- Lower half of a pool robot's sealed motor box, 5 m under water (0.5 bar). 40,000 a year.
- Datum: x rearward from the front axle, y right from the centreline, z up from the pool floor.
- Lid: closes at z = 118 over x 13.4 to 95.7, y -121 to 100, with a 3 mm O-ring round the rim. Six clips, 16 mm wide, hold it; they hook under the base's flange at z = 108, front and rear, at y = -92, -38 and 68.
- Gearmotor: shaft axis x 32, z 76.6, leaving left; gearbox face y = -113.3. Bush 8 x 14 x 8, seal 8 x 16 x 7. The pinion starts at y = -136.5; the chassis hole is 21.6 mm.
- Motor plate: tail x 40 to 55, down to z = 40, 4 mm thick; holds 2.5 N m.
- Pump motor: 57 mm across at x 63, y 0, down to z = 33.
- Chassis: floor z = 13; 4.2 mm screws from below at (50, -85) and (76, 72), through pads at z = 16.8. The unit slides in leftward along rails at x 33.7 to 35.5 and 90.1 to 91.9.
- Brush tunnel ahead: its wall is at x = 28 up to z = 37, then curves forward at radius 44 round x = -16, z = 37. Basket behind x = 104.

The box must stay tight and stiff at 0.05 N/mm² for hours, so it is moulded in glass-filled PP with 2.6 mm walls. A plain rear wall 81 mm high would see about 0.05 x 81² / (2 x 2.6²) = 24 MPa at its edges, which invites creep. Eight outside ribs, at most 30 mm apart, make it about three times as stiff. Their edges still see some 23 MPa at the top and 36 at the foot, where they are thinnest, so creep needs a long soak test.

The front wall steps back low down to clear the brush tunnel, then leans forward to make room for the gearmotor. A snout 21 mm across carries bush and seal in line and stops 1 mm short of the pinion.

The motor's torque reaches a fork on the left wall: 2.5 N m over 31.6 mm is 79 N. A saddle supports the motor's far end.

Runners under the floor stand astride the rails and are open at the corners, so no air stays trapped. Two ribbed bosses take the screws in blind holes, so they make no leak path.

CAD program (CadQuery, mm):

```python
"""Box base."""

import math
import cadquery as cq

SIDES = (-1, 1)
DRAFT = 0.6
TUB_WALL, BOX_WALL = 3, 2.6  # chassis and motor box
WHEELBASE = 305
FRONT_Z = 65
REAR_Z = 44.2
AXLES = [(0, FRONT_Z), (WHEELBASE, REAR_Z)]
LARGE = 4.2
MODULE = 2
RING_TEETH = 46
DRIVE_TEETH = 12
DRIVE_ANGLE = 20


def polar(radius, angle, centre=(0, 0)):
    return centre[0] + radius * math.cos(math.radians(angle)), centre[1] + radius * math.sin(math.radians(angle))


def tan(angle):
    return math.tan(math.radians(angle))


DRIVE_X, DRIVE_Z = polar(MODULE * (RING_TEETH - DRIVE_TEETH) / 2, DRIVE_ANGLE, AXLES[0])
FLOOR = 10
BOX_ROWS = [(27, 31, 94.6, 119.9), (45, 30.8, 94.8, 120.1), (76, 14, 95.1, 120.4), (118, 13.4, 95.7, 121)]  # z, front, rear, left
BOX_Y = -10.5
BOX_RIM = 118
BOX_FLANGE = 4.6
GLAND, GLAND_Z, FLANGE_FROM, FLANGE_TO = 2.25, 114, 108, 111  # the O-ring is squeezed sideways between the base's rim and the top's skirt
BOX_SCREWS = [(50, -85), (76, 72)]
SCREW_POCKET = 3.8
RUNNERS = (32.4, 93.2)
RUNNER = 2
WALL_RIBS = (-106, -78, -54, -24, 0, 26, 52, 82)
SNOUT_D = 21
SNOUT_END = 135.5
BUSH_Y = 120.2
GEARBOX_FACE = 113.3
PLATE = 4
PLATE_TAIL = (40, 55, 40)
MOTOR_OFFSET = 7
MOTOR_ANGLE = 40
MOTOR_X, MOTOR_Z = polar(MOTOR_OFFSET, MOTOR_ANGLE, (DRIVE_X, DRIVE_Z))
MOTOR_D = 36
SADDLE_AT = -48


def outline(x0, x1, y0, y1, z, inset=0.0, radius=0):
    """A closed rectangular wire at height z, drawn in by inset; the radius is that of its corners before the inset."""
    x0, x1, y0, y1 = x0 + inset, x1 - inset, y0 + inset, y1 - inset
    wire = cq.Wire.makePolygon([cq.Vector(x0, y0, z), cq.Vector(x1, y0, z), cq.Vector(x1, y1, z), cq.Vector(x0, y1, z)], close=True)
    return wire.fillet2D(radius - inset, wire.Vertices()) if radius else wire


def ruled(wires):
    """A loft with straight sides, whose flat sides are true planes."""
    faces = []
    for face in cq.Solid.makeLoft(wires, True).Faces():
        edges = face.Edges()
        if face.geomType() == "BSPLINE" and all(abs(e.Length() - (e.endPoint() - e.startPoint()).Length) < 1e-7 for e in edges):
            face = cq.Face.makeFromWires(cq.Wire.assembleEdges([cq.Edge.makeLine(e.startPoint(), e.endPoint()) for e in edges]))
        faces.append(face)
    return cq.Workplane(obj=cq.Solid.makeSolid(cq.Shell.makeShell(faces)))


def prism(x0, x1, y0, y1, start, end, draft=DRAFT):
    """A block from start to end; it narrows by the draft, or widens if that is negative."""
    return ruled([outline(x0, x1, y0, y1, start), outline(x0, x1, y0, y1, end, abs(end - start) * tan(draft))])


def post(axis, at, diameter, start, end, draft=DRAFT):
    """A boss or cored hole that has its diameter at start and narrows toward end."""
    if axis == "y":
        base, way = cq.Vector(at[0], start, at[1]), cq.Vector(0, 1, 0)
    else:
        base, way = cq.Vector(at[0], at[1], start), cq.Vector(0, 0, 1)
    length = end - start
    if not draft:
        return cq.Workplane(obj=cq.Solid.makeCylinder(diameter / 2, length, base, way))
    return cq.Workplane(obj=cq.Solid.makeCone(diameter / 2, diameter / 2 - length * tan(draft), length, base, way))


def boss(axis, at, screw, tip, root):
    """The boss for a thread-forming screw, from its tip to its root."""
    return post(axis, at, 2.1 * screw, tip, root, -DRAFT)


def pilot(axis, at, screw, mouth, end):
    """Its cored pilot hole, with a lead-in."""
    return post(axis, at, 0.8 * screw, mouth, end, 0.55).union(post(axis, at, 0.8 * screw + 0.8, mouth, mouth + 0.8, 35))


def near(a, b):
    return abs(a - b) < 0.01


def box_plan(z, inset=0.0, row=BOX_ROWS[-1]):
    _, front, rear, left = row
    return outline(front, rear, -left, left + 2 * BOX_Y, z, inset, 6)


def box_body(inset):
    return ruled([box_plan(row[0] + inset * (row == BOX_ROWS[0]), inset, row) for row in BOX_ROWS])


def snout_bore():
    """The seats of a shaft seal 8 x 16 x 7 and of a bush 8 x 14 x 8 behind it, and the spigot hole of the gearbox."""
    at = (DRIVE_X, DRIVE_Z)
    return (
        post("y", at, 15.95, -SNOUT_END, 7 - SNOUT_END, 0.55)
        .union(post("y", at, 13.92, 7 - SNOUT_END, -BUSH_Y, 0))
        .union(post("y", at, 17, -SNOUT_END, 1 - SNOUT_END, 45))
        .union(post("y", at, 12.5, -BUSH_Y, 1 - GEARBOX_FACE - PLATE))
    )


def motor_seat():
    return post("y", (MOTOR_X, MOTOR_Z), MOTOR_D + 0.1, SADDLE_AT - 3, SADDLE_AT + 3, 0)


floor = BOX_ROWS[0][0]
_, _, rear, left = BOX_ROWS[-1]
flange = cq.Workplane(obj=box_plan(FLANGE_FROM, -BOX_FLANGE)).toPending().extrude(FLANGE_TO - FLANGE_FROM)
gland = ruled([box_plan(FLANGE_TO, 0.25 - GLAND), box_plan(GLAND_Z, 0.25 - GLAND + (GLAND_Z - FLANGE_TO) * tan(DRAFT))])
rim = ruled([box_plan(GLAND_Z), box_plan(BOX_RIM, (BOX_RIM - GLAND_Z) * tan(0.55))])
tail_from, tail_to, tail_z = PLATE_TAIL
seat, half = FLOOR + SCREW_POCKET + TUB_WALL, BOX_ROWS[0][3] + BOX_Y

# open at the corners, so that no air stays under the box
runners = [(x - RUNNER / 2, x + RUNNER / 2, BOX_Y - half + 7, BOX_Y + half - 7) for x in RUNNERS]
runners += [(RUNNERS[0] + 6, RUNNERS[1] - 6, y - RUNNER / 2, y + RUNNER / 2) for y in (BOX_Y + side * (half - RUNNER / 2 - 0.25) for side in SIDES)]
hull = box_body(0).intersect(cq.Workplane().box(120, 260, FLANGE_TO, centered=(False, True, False)))
for runner in runners:
    hull = hull.union(prism(*runner, FLOOR + TUB_WALL, floor + 1, -0.55))
between = cq.selectors.BoxSelector(
    (RUNNERS[0] + 1, BOX_Y - half + RUNNER, floor - 0.01),
    (RUNNERS[1] - 1, BOX_Y + half - RUNNER, floor + 0.01),
)
hull = hull.edges(between).fillet(BOX_WALL / 2)

# less the saddle of the gearmotor
room = box_body(BOX_WALL).cut(prism(10, 64, SADDLE_AT - 0.8, SADDLE_AT + 0.8, MOTOR_Z - 3, floor, -0.55))
room = (
    room.edges()
    .filter(lambda e: near(e.Center().z, floor + BOX_WALL) or (abs(e.Center().y - SADDLE_AT) < 2 and e.Center().x < RUNNERS[0] + 3))
    .fillet(BOX_WALL / 2)
)

part = hull.union(flange).union(gland).union(rim)
part = part.union(post("y", (DRIVE_X, DRIVE_Z), SNOUT_D, -SNOUT_END, -119, -DRAFT))
for x, y in BOX_SCREWS:
    part = part.union(boss("z", (x, y), LARGE, seat, floor + 1))
    for half_x, half_y in ((11, 0.8), (0.8, 11)):
        part = part.union(prism(x - half_x, x + half_x, y - half_y, y + half_y, seat + 1, floor + 1, -DRAFT))
for y in WALL_RIBS:
    part = part.union(prism(rear - 2.4, rear + 4.3, y - 1.4, y + 1.4, FLANGE_FROM, floor + 3, 0.55))
part = part.cut(room).cut(motor_seat())

# a fork for the motor plate's tail
for x in (tail_from - 1.3, tail_to + 1.3):
    part = part.union(prism(x - 1.3, x + 1.3, 2 - left, -GEARBOX_FACE + 3, floor + 2, tail_z + 10, 0.55))
part = part.cut(snout_bore())
for at in BOX_SCREWS:
    part = part.cut(pilot("z", at, LARGE, seat, floor + 0.4))

result = part
```
